The round faceplate of a benchtop welding positioner: work is bolted to it, and it turns at up to 5 rpm, flat or upright.

It mounts on a spindle flange 88 mm across with a 39.97 mm spigot, 8 mm high. A purge hose comes up through the spindle, so keep the middle open. Fixtures use three M12 bolts, equally spaced, on circles from 160 to 250 mm, with 24 mm washers and nuts behind. Two earthing brushes press on the back between radii of 157 and 174 mm and take 300 A; that band must be smooth, bare metal that no washer reaches.

Loads: 200 kg flat, or 130 kg upright with its centre of gravity 100 mm off the face. With the table upright, the frame below leaves a radius of 230 mm. Welders centre work by eye and handle the edges with bare hands. Spatter is constant. Make 300 a year.

A flat disc with slots is laser work: S235 plate, 15 mm thick, then drilled and milled. Steel takes spatter and carries the return current; the brush band is kept bare.

The brush band sets the diameter. It ends at 174 mm, so the table is 350 mm across. Three slots, 14 mm wide, run from 64 to 150 mm radius. Bolts reach circles of 142 to 286 mm, and at the outer end a washer stops at 155 mm, short of the brushes.

A 40 mm bore fits the spigot and leaves the hose's way open. Six M8 screws on a 71 mm circle hold the plate. Upright, the work's 1,275 N acts 115 mm from the flange, 147 N m, which puts about 1.4 kN on the worst screw. Heads sink 8.5 mm, below the work, with 6.5 mm of plate under them. Of the 88 mm over the flange, the bore and two counterbores leave 88 − 40 − 2 × 14 = 20 mm at full thickness. Even if only that carried the moment, it would see 6 × 147,000 / (20 × 15²) = 196 MPa, under the 235 MPa at which S235 yields; the plate round the flange shares the load, so the true stress is well below this.

Shallow rings at 100, 150, 200, 250 and 320 mm help centring. Slot and counterbore edges are broken by 0.5 mm.

The model, in CadQuery:

```python
"""Table."""

import cadquery as cq

CLEAR = {3: 3.4, 4: 4.5, 5: 5.5, 6: 6.6, 8: 9, 10: 11}
HEAD_ROOM = {5: 9.5, 8: 14}  # ISO 4762 heads
EDGE_BREAK = 0.5  # on cut edges that a hand meets
SPINDLE_SPIGOT = 40
TABLE_SCREW_R = 35.5
TABLE_SINK = 8.5
TABLE_D = 350
TABLE_T = 15
SLOT_W = 14
SLOT_FROM = 64
SLOT_TO = 150
SLOT_COUNT = 3
TABLE_RINGS, RING_DEPTH = (100, 150, 200, 250, 320), 0.4  # centring rings


def table_slots():  # for M12 clamp bolts
    return (
        cq.Workplane("XY")
        .polarArray((SLOT_FROM + SLOT_TO) / 2, 0, 360, SLOT_COUNT)
        .slot2D(SLOT_TO - SLOT_FROM, SLOT_W)
        .extrude(TABLE_T)
    )


part = (
    cq.Workplane("XY")
    .circle(TABLE_D / 2)
    .circle(SPINDLE_SPIGOT / 2)
    .extrude(TABLE_T)
    .faces("<Z or >Z")
    .edges(cq.selectors.RadiusNthSelector(0))
    .chamfer(1)
    .faces("<Z or >Z")
    .edges(cq.selectors.RadiusNthSelector(-1))
    .chamfer(0.8)
)

part = (
    part.cut(table_slots())
    .faces("<Z or >Z")
    .edges()
    .filter(lambda e: e.Length() < SLOT_TO - SLOT_FROM)  # the slot rims, not the round edges
    .chamfer(EDGE_BREAK)
)

for d in TABLE_RINGS:
    ring = (
        cq.Workplane("XZ")
        .polyline([
            (d / 2 - RING_DEPTH, TABLE_T),
            (d / 2, TABLE_T - RING_DEPTH),
            (d / 2 + RING_DEPTH, TABLE_T),
        ])
        .close()
        .revolve(360, (0, 0, 0), (0, 1, 0))
    )
    part = part.cut(ring)

part = (
    part.copyWorkplane(cq.Workplane("XY", origin=(0, 0, TABLE_T)))
    .polarArray(TABLE_SCREW_R, 30, 360, 6)
    .cboreHole(CLEAR[8], HEAD_ROOM[8], TABLE_SINK)
    .polarArray(TABLE_SCREW_R, 30, 360, 6)
    .cskHole(HEAD_ROOM[8], HEAD_ROOM[8] + 2 * EDGE_BREAK, 90, depth=TABLE_SINK)
)

result = part
```
